A robot forearm that overruns its travel is caught by two steel pins, each running into a soft stop; we need 40 of these stops a year. A pin is 6 mm across and moves on a 22 mm radius. It should touch after 35 degrees from its middle position. The stop sits in a blind pocket, 5 mm deep and 9 mm wide along that same circle, which ends in an 11 mm round centred 66 degrees from the middle. Pockets at both ends of the travel are mirror images. The stop is glued in, and a plate of the forearm passes 1 mm from the pocket's open side. Each stop takes about 0.65 J, with up to 470 N from the pin, and should bring it to rest within about 10 degrees.

Polyurethane of 95 Shore A takes the energy in a few millimetres: 470 N on a 7.5 x 5 mm section is 12.5 MPa. I expect the pin to stop in about 9 degrees, or 3.5 mm, which a drop test must confirm.

The body follows the 22 mm circle and is 7.5 mm wide in the 9 mm pocket. Polyurethane hardly changes volume, so it needs that 0.75 mm each side to bulge into. That is not all the room it needs: in 3.5 mm the pin pushes aside up to 6 x 5 x 3.5 = 105 mm³, and the sides take 2 x 0.75 x 5 mm over some 6.5 mm of free length, about 50 mm³. The rest bulges out of the pocket's open side, into the 1 mm before the forearm's plate, so the drop test needs a plate at that distance, to show whether the polyurethane drags on it. The 11 mm round heel fills the pocket's end and keys the piece there. Glue goes on the heel alone, so that the body stays free to bulge. The nose is hollowed to the pin's 3 mm radius, so first contact is spread and not a line.

Both faces are flat and the thickness is a constant 5 mm, so one shape turned over serves either end of the travel. For 40 a year I mill it from sheet taped to a spoil board, which needs no mould.

The model, in build123d:

```python
"""Pitch buffer. It lies along the stop circle; its nose is hollowed to the pin."""

from math import degrees
from build123d import *

PITCH_TRAVEL = 35
STOP_R = 22
STOP_PIN = (6, 12)
STOP_POCKET = (9, 5)
BUFFER_W, BUFFER_HEEL, BUFFER_TURN = 7.5, 11, 66  # a buffer has room to bulge; its round heel keys into the pocket's end, so many degrees from the middle


def on_stop_circle(angle):
    return Vector(STOP_R, 0).rotate(Axis.Z, angle)


nose = PITCH_TRAVEL + degrees(STOP_PIN[0] / 4 / STOP_R)
with BuildPart() as part:
    with BuildSketch():
        Circle(STOP_R + BUFFER_W / 2)
        Circle(STOP_R - BUFFER_W / 2, mode=Mode.SUBTRACT)
        Polygon((0, 0), 2 * on_stop_circle(nose), 2 * on_stop_circle(BUFFER_TURN), align=None, mode=Mode.INTERSECT)
        with Locations(on_stop_circle(BUFFER_TURN)):
            Circle(BUFFER_HEEL / 2)
        with Locations(on_stop_circle(PITCH_TRAVEL)):
            Circle(STOP_PIN[0] / 2, mode=Mode.SUBTRACT)
    extrude(amount=STOP_POCKET[1])

result = part.part
```
